The body of a sealed 12 N·m servo motor (10,000 a year) carries all other parts and passes the winding's heat to still air, at up to 110 °C. Measured back from its front face, on the shaft axis, a front cap with a 101 mm spigot seats at 0, with M5 screws at (−32, 52) mm and that point's three quarter turns; a steel stator 100.18 mm across lies from 28.5 to 78.5, put in from the front; a rear cap with a 98 mm spigot seats at 159.5, with M5 screws at (±50, ±30) and a 3 mm dowel at (30.5, −50.5), pressed 7 mm into the body. Two sealed connector feet, 28 mm square, stand on top at 129 and 138, 19.5 mm either side of the axis, each with M3 screws on a 32 mm circle and leads going down; the one at 129, left of the axis seen from the front, brings the power, and inside its seal ring of 22 mm bore an M4 screw holds the earth terminal to the body. The 13 mm heads of four M8 screws on a 130 mm circle at 45° must pass along the whole body.

A constant section, 159.5 mm long, with grooves for screw heads is an extrusion's shape, and 6063-T6 conducts heat well. I take a 115 mm square with corner channels whose walls lie 37 mm from the axis. The M8 centres lie at 46 mm, so a 13 mm head clears them by 2.5 mm, and the channel's sloping floor by 1.9 mm. The flats are 68 mm wide and take both connector feet side by side.

The bore steps down from the front: 101, 100, then 98 mm. The last step stops the stator, and one clamping cuts all three. The stator sits 0.18 mm tight. Differential growth takes about 0.10 mm of that at 110 °C, and the rest still grips. The profile's thinnest wall, at the front seat, is 6 mm.

The M5 threads are 15 mm deep, in the solid metal beside the channels. The M3 holes under the connectors are blind, so they don't break the seal, and an 11 mm hole under each foot passes the leads. Under the power foot it stands 4.3 mm off centre, which leaves room for the earth terminal in a recess 3 mm deep.

The part in CadQuery (millimetres):

```python
"""Housing. z = 0 is its front face, and it runs back toward -z; y is up, and x to the right seen from the front.

FRONT_SEAM, REAR_SEAM, STACK_FRONT, STACK_BACK and the first figures of POWER_AT and SIGNAL_AT count from the motor's mounting face, 10.5 in front of that.
The flange is the front cap, and the shield the rear one.
"""

import math
import cadquery as cq

SIDE = 115
HALF = SIDE / 2
CHANNEL = 37  # the walls of the corner channels, from the axis
CHANNEL_FLOOR = 6
LIP, LIP_EDGE = 3, 0.8  # the channels' lips are bevelled, and the bevels' edges rounded
FLOOR_EDGE = 1
FRONT_SEAM = -10.5
REAR_SEAM = -170
HOUSING_LENGTH = FRONT_SEAM - REAR_SEAM
LEAD_IN = 0.5
UNDERCUT, UNDERCUT_LENGTH = 0.4, 2  # at shoulders that must seat a sharp edge
PITCH = {3: 0.5, 4: 0.7, 5: 0.8}
DRILL_POINT = 140
TIE_AT = (-32, 52)
FRONT_SEAT_D = 101
SHEET, SHEETS = 0.5, 100
STACK = SHEET * SHEETS
STACK_FRONT = -39
STACK_BACK = STACK_FRONT - STACK
STATOR_D = 100
REAR_SEAT_D = 98
REAR_TIE_AT = (50, 30)
DOWEL_AT = (30.5, -50.5)
DOWEL_D = 3
DOWEL_LENGTH = 10
DOWEL_OUT = 3
DOWEL_HOLE_DEPTH = DOWEL_LENGTH - DOWEL_OUT + 0.6
TIE_THREAD_DEPTH, TIE_DRILL_DEPTH = 15, 18
FOOT_THREAD_DEPTH, FOOT_DRILL_DEPTH = 5.8, 7
TOWER_HOLE_D, POWER_HOLE_OFFSET = 11, 4.3
EARTH_RECESS_D, EARTH_RECESS_DEPTH, EARTH_OFFSET, EARTH_THREAD_DEPTH, EARTH_DRILL_DEPTH = 20, 3, -5.5, 6.5, 8
POWER_AT, SIGNAL_AT = (-139.5, -19.5), (-148.5, 19.5)
FOOT_CIRCLE = 32


def polar(radius, angle):
    return radius * math.cos(math.radians(angle)), radius * math.sin(math.radians(angle))


def circle_of(diameter, count, start=0):
    return [polar(diameter / 2, start + 360 * k / count) for k in range(count)]


def pinwheel(u, v):
    return [(u, v), (-v, u), (-u, -v), (v, -u)]


TIE_HOLES = pinwheel(*TIE_AT)
REAR_TIE_HOLES = [(a * REAR_TIE_AT[0], b * REAR_TIE_AT[1]) for a, b in ((1, 1), (-1, 1), (-1, -1), (1, -1))]
FOOT_HOLES = circle_of(FOOT_CIRCLE, 4, 45)
FOOT_SCREWS = [(x + u, y + v) for x, y in (POWER_AT, SIGNAL_AT) for u, v in FOOT_HOLES]
EARTH_AT = (POWER_AT[0], POWER_AT[1] + EARTH_OFFSET)
POWER_HOLE_AT = (POWER_AT[0], POWER_AT[1] + POWER_HOLE_OFFSET)


def revolved(corners):
    """Half a section through (radius, z) corners, revolved about z."""
    return cq.Workplane("XZ").polyline(corners).close().revolve(360, (0, 0, 0), (0, 1, 0))


def frame_corners():
    """The square with its four corner channels: a flat floor and bevelled lips."""
    half = [(HALF, CHANNEL - LIP), (HALF - LIP, CHANNEL), (CHANNEL + CHANNEL_FLOOR, CHANNEL)]
    quarter = half + [(v, u) for u, v in half[::-1]]
    return [pinwheel(u, v)[k] for k in range(4) for u, v in quarter]


def from_axis(edge):
    center = edge.Center()
    return math.hypot(center.x, center.y)


def blind_hole(d, depth, thread=None, thread_depth=0):
    """The room of a drilled hole that runs down from z = 0, tapped if a thread is given."""
    point = d / 2 / math.tan(math.radians(DRILL_POINT / 2))
    mouth = [(thread / 2, 0), (thread / 2, -thread_depth), (d / 2, -thread_depth)] if thread else [(d / 2, 0)]
    return revolved([(0, 0), *mouth, (d / 2, -depth), (0, -depth - point)]).val()


def tapped_hole(thread, thread_depth, drill_depth):
    return blind_hole(thread - PITCH[thread], drill_depth, thread, thread_depth)


def from_behind(at, z):
    """A place at z where a hole goes in along +z."""
    return cq.Location((*at, z), (180, 0, 0))


def on_housing_top(x, y, depth=0):
    """A place on the housing's top face, in the housing's own frame."""
    return cq.Location((y, HALF - depth, x - FRONT_SEAM), (-90, 0, 0))


def housing_bore():
    """(radius, z) from the front mouth to the rear one: flange seat, stator seat with its shoulder, shield seat."""
    front, stator, rear = FRONT_SEAT_D / 2, STATOR_D / 2, REAR_SEAT_D / 2
    start, shoulder = STACK_FRONT - FRONT_SEAM, STACK_BACK - FRONT_SEAM
    return [(front + LEAD_IN, 0), (front, -1), (front, start + 3), (stator, start + 1), (stator, shoulder + UNDERCUT_LENGTH),
            (stator + UNDERCUT, shoulder + UNDERCUT_LENGTH / 2), (stator + UNDERCUT, shoulder), (rear, shoulder),
            (rear, 1 - HOUSING_LENGTH), (rear + LEAD_IN, -HOUSING_LENGTH)]


# The channels' lips lie more than 60 from the axis, and the edges of their floors less
housing = (
    cq.Workplane("XY")
    .polyline(frame_corners())
    .close()
    .extrude(-HOUSING_LENGTH)
    .edges("|Z")
    .filter(lambda e: from_axis(e) > 60)
    .fillet(LIP_EDGE)
    .edges("|Z")
    .filter(lambda e: from_axis(e) < 60)
    .fillet(FLOOR_EDGE)
    .cut(revolved([(0, 0), *housing_bore(), (0, -HOUSING_LENGTH)]))
)

tie_hole = tapped_hole(5, TIE_THREAD_DEPTH, TIE_DRILL_DEPTH)
for x, y in TIE_HOLES:
    housing = housing.cut(tie_hole.moved(cq.Location((x, y, 0))))
for at in REAR_TIE_HOLES:
    housing = housing.cut(tie_hole.moved(from_behind(at, -HOUSING_LENGTH)))
housing = housing.cut(blind_hole(DOWEL_D, DOWEL_HOLE_DEPTH).moved(from_behind(DOWEL_AT, -HOUSING_LENGTH)))

# Under the receptacles: screw holes, lead holes, and a recess for the earth terminal
foot_hole = tapped_hole(3, FOOT_THREAD_DEPTH, FOOT_DRILL_DEPTH)
for at in FOOT_SCREWS:
    housing = housing.cut(foot_hole.moved(on_housing_top(*at)))
for at, d, depth in ((SIGNAL_AT, TOWER_HOLE_D, HALF / 2), (POWER_HOLE_AT, TOWER_HOLE_D, HALF / 2), (POWER_AT, EARTH_RECESS_D, EARTH_RECESS_DEPTH)):
    hole = cq.Workplane("XY").circle(d / 2).extrude(-depth).val()
    housing = housing.cut(hole.moved(on_housing_top(*at)))
earth_hole = tapped_hole(4, EARTH_THREAD_DEPTH, EARTH_DRILL_DEPTH)
housing = housing.cut(earth_hole.moved(on_housing_top(*EARTH_AT, EARTH_RECESS_DEPTH)))

result = housing
```
